Something has to keep a hoist's turning handwheel cover from coming off forward. The cover runs on a plastic slide ring round a fixed crown of thin sheet. Your part is fixed to the crown's front face and retains the slide ring.

From the crown's face, in front positive:

- Crown: 141 mm across, flat out to 133 mm, with a 76 mm hole. Four M4 nuts are set in it on a 120 mm circle, 90 degrees apart.
- Slide ring: 141.8 to 156.7 mm across, its front end at -0.2 mm. It turns against your part.
- Cover: 157 mm inside, turning round you.
- Brake hub: 72 mm across, turning in the middle.
- Handwheel: its back is at 7.8 mm when new, and comes nearer as the brake linings wear.

A sideways chain pull of 510 N acts 32 mm in front of the slide ring's middle. It tilts the cover and lifts one edge of the ring with 510 x 32 / 148 = 110 N. Indoor use with dust. 4,000 a year.

A flat ring does this job. Its outside of 155 mm covers most of the slide ring's end and stays 1 mm clear of the turning cover. The 102 mm bore leaves the hub free and still gives the screws solid metal all round.

The ring is 3 mm thick. The slide ring pushes it forward, away from the crown, so only the screws hold it. In line with a screw, 110 N acts on a lever of about 74 - 60 = 14 mm. Spread over 20 mm of rim, that bends it to 110 x 14 / (20 x 3² / 6) = 51 MPa. Midway between two screws, which are 85 mm apart, the 26.5 mm wide band bends like a beam, to about 110 x 85 / 4 / (26.5 x 3² / 6) = 59 MPa. Mild steel S235 yields at 235 MPa, so it is ample.

The four holes are countersunk for M4 heads. With the heads sunk, 4.8 mm remain to the handwheel, so the linings can wear by that much in all before it touches.

The outline is laser cut from sheet, which needs no tool at 4,000 a year. The holes are drilled and countersunk in a jig. Tumbling takes off the burrs that would scrape the plastic ring, and zinc plating keeps rust from the sliding face.

The part in CadQuery (millimetres):

```python
"""Cover support. Screwed on the crown, it stands out over the slide ring and keeps the cover on."""

import cadquery as cq

SUPPORT_BORE, SUPPORT_D, SUPPORT_T = 102, 155, 3
SUPPORT_SCREWS = 60, 4  # radius of the circle, count
CAP_SCREW = 4

screw_radius, screw_count = SUPPORT_SCREWS

support = (
    cq.Workplane("XY")
    .circle(SUPPORT_D / 2)
    .circle(SUPPORT_BORE / 2)
    .extrude(SUPPORT_T)
    .faces(">Z")
    .workplane(origin=(0, 0, SUPPORT_T))
    .polarArray(screw_radius, 0, 360, screw_count)
    .cskHole(CAP_SCREW + 0.5, 9, 90)
)

result = support
```
